- Ends a drone's arm tube, and plugs by hand into a socket on the hull.
- Datum: the socket's end face, positive along the arm.
- Socket: 52 mm bore, free for 37.2 mm behind the face. A 3 mm dowel 28 mm behind the face stands 1.1 mm into the bore and clocks the arm.
- A hand collar with an M60 × 2 inside thread slides on the arm and must stay on it. Its lip, with a 51 mm bore, presses at +4 toward the hull with about 400 N.
- Arm tube: 50 mm outside, 48 inside, starting at +8.5. Four M3 × 6 screws pass through it at +27.
- An insulator with four contact pins, 48.2 mm across and 13.7 deep, sits in the inner end; leads run on from it into the tube. A lug on its side, 2.7 mm across and 1.5 high, centred at -24.7 and in line with the dowel, clocks the pins.
- Load: 74 N across the arm, 350 mm out.
- Rain must not reach the contacts.
- 720 a year.

The thrust bends the joint with 26 N m. Held by its flange alone, the plug would need 26 / 0.0285 = 910 N of pull, and the collar gives 400. So a long spigot carries the bending: 51.94 mm across and 36.7 long in the 52 bore. The flange, 57 × 4 mm, passes the collar's thread; it only seats the plug and keeps the collar on the arm.

It is turned from 6061-T6 tube and anodised. A milled slot, 3.1 wide from the tip, takes the dowel and, in its round end, the insulator's lug.

A groove near the flange holds a 49 × 1.5 O-ring against rain. The wall under it is 1.1 mm, the thinnest in the spigot; even the whole moment there makes 13 MPa.

The tail is 47.7 mm across and enters the tube by 33.5 mm, with 0.15 mm all round for adhesive. Inside it a thicker ring gives the M3 screws 4.8 mm of grip. The tip is bored to 48.4, with a step where the insulator stops.

The model, in CadQuery:

```python
"""Plug, with z outward along the arm. The brief's datum, the socket's end face, lies at z = 22."""

import cadquery as cq

SPIGOT_D, SPIGOT_PLAY = 52, 0.06  # H8/f7
SOCKET_FACE = 22
ARM_SCREW_S = 49
RADIAL_SCREWS = 4
KEY_SLOT_W = 3.1
SPIGOT_TIP = -14.7
PLUG_FLANGE_D, PLUG_FLANGE_TO, PLUG_SHOULDER, PLUG_END = 57, 26, 30.5, 64
PLUG_MOUTH_D, PLUG_MOUTH_TO, PLUG_BORE, PLUG_STEP, PLUG_TAIL_BORE = 48.4, -1, 47.4, 24, 45.4
PLUG_RING, PLUG_RING_D = (45, 53), 37
GROOVE_D = 49.6
GROOVE_S = 16
GROOVE_W = 2
ARM_D, ARM_WALL = 50, 1
PLUG_TAIL_D = ARM_D - 2 * ARM_WALL - 0.3


def radial(radius, station):
    """Four places round a joint's z axis, each with z outward; the first lies toward +x."""
    return [
        cq.Location((0, 0, 0), (0, 0, 1), 360 * k / RADIAL_SCREWS) * cq.Location((radius, 0, station), (0, 1, 0), 90)
        for k in range(RADIAL_SCREWS)
    ]


def turned(*profile):
    """A solid of revolution about z through points (diameter, z)."""
    return cq.Workplane("XZ").polyline([(d / 2, z) for d, z in profile]).close().revolve(360, (0, 0, 0), (0, 1, 0))


LEAD_IN = 0.5
PLUG_D = SPIGOT_D - SPIGOT_PLAY
PLUG_OUTSIDE = ((PLUG_D - 2 * LEAD_IN, SPIGOT_TIP), (PLUG_D, SPIGOT_TIP + 1.5), (PLUG_D, SOCKET_FACE), (PLUG_FLANGE_D, SOCKET_FACE), (PLUG_FLANGE_D, PLUG_FLANGE_TO),
                (ARM_D, PLUG_FLANGE_TO), (ARM_D, PLUG_SHOULDER), (PLUG_TAIL_D, PLUG_SHOULDER), (PLUG_TAIL_D, PLUG_END - LEAD_IN), (PLUG_TAIL_D - 2 * LEAD_IN, PLUG_END))
PLUG_INSIDE = ((PLUG_TAIL_BORE, PLUG_END), (PLUG_TAIL_BORE, PLUG_RING[1]), (PLUG_RING_D, PLUG_RING[1]), (PLUG_RING_D, PLUG_RING[0]), (PLUG_TAIL_BORE, PLUG_RING[0]),
               (PLUG_TAIL_BORE, PLUG_STEP), (PLUG_BORE, PLUG_STEP), (PLUG_BORE, PLUG_MOUTH_TO), (PLUG_MOUTH_D, PLUG_MOUTH_TO), (PLUG_MOUTH_D, SPIGOT_TIP))
KEY_SLOT_TO = PLUG_MOUTH_TO - KEY_SLOT_W / 2 - 0.15  # centre of the slot's round end

plug = turned(*PLUG_OUTSIDE, *PLUG_INSIDE)
plug = plug.cut(turned((GROOVE_D, GROOVE_S), (SPIGOT_D + 1, GROOVE_S), (SPIGOT_D + 1, GROOVE_S + GROOVE_W), (GROOVE_D, GROOVE_S + GROOVE_W)))
key_slot = (  # the way of the socket's key
    cq.Workplane("YZ", origin=(0, 0, SPIGOT_TIP))
    .slot2D(2 * (KEY_SLOT_TO - SPIGOT_TIP) + KEY_SLOT_W, KEY_SLOT_W, 90)
    .extrude(PLUG_D)
)
plug = plug.cut(key_slot)
for place in radial(PLUG_TAIL_D / 2, ARM_SCREW_S):
    plug = plug.cut(cq.Workplane(cq.Plane(place)).circle(3 / 2).extrude(-8))

result = plug
```
